This part closes the round side of a small wet chamber and carries damp paper inside. Datum: the chamber's own axis, 66.5 mm above the table.

- It lies on four thin walls of 63.2 mm radius and stays on them for good.
- Its ends meet two end walls, whose inner faces are 80 mm apart and whose round edges have a radius of 64 mm.
- The opening faces left, and the shell slides on from the right.
- The chamber floor's top is 62.2 mm below the axis, under the shell's lower edge. Don't touch it.
- It should be clear. It is wet for hours at a time and must not crack over the years.
- Five a year, with no money for a special tool.

Crazing decides the process. Clear acrylic of 0.8 mm fits between the two given radii, but bent cold it would keep 3000 × 0.4 / 63.6 = 19 MPa for life. Beside cement and water it should carry no more than about 5 MPa.

So cast sheet is preshrunk and laser-cut, draped hot over a plain tube, and annealed on it. It then holds its curve by itself, and the cement needn't keep it bent. A stock tube serves as the form, so no tool has to be made.

The shell is 80 mm wide, to fill the space between the end walls. It spans 152°, or 168.7 mm along its middle. Being less than half a turn, it slides onto the walls without being sprung open. Its lower edge ends 64 × sin 76° = 62.1 mm below the axis, 0.1 mm above the floor; a span of 154° would already run into it.

CAD program (build123d, mm):

```python
"""Shell. Cast sheet, drape-formed hot and annealed on its form before it is cemented: it keeps this curve with nothing holding it.

Drawn standing on end: the chamber's axis is z, with z = 0 midway between the end walls. In use +y is up, and the opening faces -x, the left.
"""

from build123d import *

PLATE_T = 2
WALL_T = 0.8
DEPTH = 84
CHAMBER_R = 64
WALL_R = CHAMBER_R - WALL_T
SHELL_SPAN = 152
SHELL_W = DEPTH - 2 * PLATE_T
FROM_LEFT = (Align.MIN, Align.CENTER)
r = WALL_R
thickness = WALL_T
width = SHELL_W
span = SHELL_SPAN

with BuildPart() as bent:
    with BuildSketch(Plane.XZ.rotated((0, 0, -span / 2))):
        with Locations((r, 0)):
            Rectangle(thickness, width, align=FROM_LEFT)
    revolve(axis=Axis.Z, revolution_arc=span)

result = bent.part
```
